Twelve of these stand in a ring inside a rover's sprung mesh tyre and catch the mesh before the ground crushes it. The mesh's inner face has a radius of 271 mm, and flat ground may press it in by 60 mm at most. Each part sits between the tyre's two end hoops, whose inner faces are 165 mm apart. Screws M4 pass the hoops at 172 mm radius, one per hoop every 30°. From 194 mm radius outward each hoop has a lip that reaches 8 mm inward, and a barrel of 162 mm radius fills the middle. The parts go in singly through a hoop's 332 mm bore. A wheel may carry 0.8 kN. Four wheels make 48 pieces a year.

Forty-eight equal pieces without a press tool point to laser-cut sheet and four bends. I take 2 mm 5052-H32, which folds well at an inside radius of 2 mm.

The legs lie flat on the hoops, 165 mm over their outsides, each with a 5.4 mm hole for a clinch nut, because nobody can hold a loose nut inside a closed tyre. At 182 mm radius the legs turn inward, and the flanks pass the hoops' lips with nearly 5 mm to spare in the middle, but less than 1 mm at their side edges, which lie farther out. The crown's outer face lies at 218 mm. It is flat and 110 mm wide, so its edges reach 225 mm, and the mesh is caught after 46 to 53 mm.

The legs are only 85 mm wide, as twelve must fit round the smaller circle at their feet; the flanks widen toward the crown to close the drum. How much the crown yields under a hard knock is to be tested.

The part in build123d (millimetres):

```python
"""Bump stop."""

import math
from types import SimpleNamespace as Sizes
from build123d import *

PZ = (0, 0, 1)
CUT = Mode.SUBTRACT
CLINCH = Sizes(hole=5.4, d=7.9, h=2, shank=0.9)  # self-clinching nut M4
BEAD_IN = 82.5
RIM_SCREW_R = 172
BUMP = Sizes(foot=165, knee=182, crown=217, slope=35, leg_w=85, crown_w=110, land=6)  # the stop inside the tyre
SHEET_T = 2


def facing(spot, way):
    return Plane(origin=spot, z_dir=way).location


def outline(points, plane=Plane.XY, r=0):
    with BuildSketch(plane) as sketch:
        with BuildLine():
            Polyline(*points, close=True)
        make_face()
        if r:
            fillet(sketch.vertices(), r)
    return sketch.sketch


def prism(points, z0, z1, r=0, plane=Plane.XY, mode=Mode.ADD):
    extrude(outline(points, plane.offset(z0), r), z1 - z0, dir=plane.z_dir, mode=mode)


def pegs(d, spots, way, length, mode=Mode.ADD):
    with Locations(*[facing(p, way) for p in spots]):
        Cylinder(d / 2, length, align=(Align.CENTER, Align.CENTER, Align.MIN), mode=mode)


def drilled(d, spots, way, depth, kind="through"):
    """Holes that start at spots; kind: through, blind, flat, milled, reamed or reamed blind."""
    pegs(d, spots, way, depth, CUT)
    if kind == "reamed blind":
        pegs(d - 0.2, spots, way, depth + 1, CUT)


def sheet_section(points, t, r, plane=Plane.XY):
    """Sheet along a centre line, bent at an inside radius r."""
    ways, sides = [(Vector(b) - Vector(a)).normalized() for a, b in zip(points, points[1:])], []
    for hand in (1, -1):
        normals = [Vector(-w.Y, w.X) * hand for w in ways]
        shifts = [normals[0], *((a + b) / (1 + a.dot(b)) for a, b in zip(normals, normals[1:])), normals[-1]]
        sides.append([Vector(p) + s * (t / 2) for p, s in zip(points, shifts)])
    with BuildSketch(plane) as sketch:
        with BuildLine():
            Polyline(*sides[0], *sides[1][::-1], close=True)
        make_face()
        for k in range(1, len(points) - 1) if r else ():
            left = ways[k - 1].cross(ways[k]).Z > 0
            for side, radius in zip(sides, (r, r + t) if left else (r + t, r)):
                fillet(sketch.vertices().sort_by_distance(side[k])[0], radius)
    return sketch.sketch


def folded(points, t, width):
    """Sheet along a centre line in xy, bent at an inside radius of one thickness."""
    extrude(sheet_section(points, t, t), width / 2, both=True)


BUMP_LEG = BEAD_IN - SHEET_T / 2
BUMP_TOP = BUMP_LEG - (BUMP.crown - BUMP.knee) / math.tan(math.radians(BUMP.slope))


def bump_flare(s):
    """Where one flank of a bump stop starts to widen, and where it has the crown's width."""
    knee, top = Vector(BUMP.knee, s * BUMP_LEG), Vector(BUMP.crown, s * BUMP_TOP)
    land = (top - knee).normalized() * BUMP.land
    return knee + land, top - land


half = [(BUMP.foot, BUMP_LEG), (BUMP.knee, BUMP_LEG), (BUMP.crown, BUMP_TOP)]
with BuildPart() as stop:
    folded(half + [(x, -y) for x, y in half[::-1]], SHEET_T, BUMP.crown_w)
    for s in (-1, 1):
        start, end = bump_flare(s)
        flank = Plane(origin=start, x_dir=end - start, z_dir=(end - start).cross(Vector(PZ)))
        for narrow, wide in ((k * BUMP.leg_w / 2, k * BUMP.crown_w / 2) for k in (-1, 1)):
            prism([(-30, narrow), (0, narrow), ((end - start).length, wide), (-30, 2 * wide)], -25, 25, plane=flank, mode=CUT)
        drilled(CLINCH.hole, [(RIM_SCREW_R, s * BEAD_IN, 0)], (0, -s, 0), SHEET_T)

result = stop.part
```
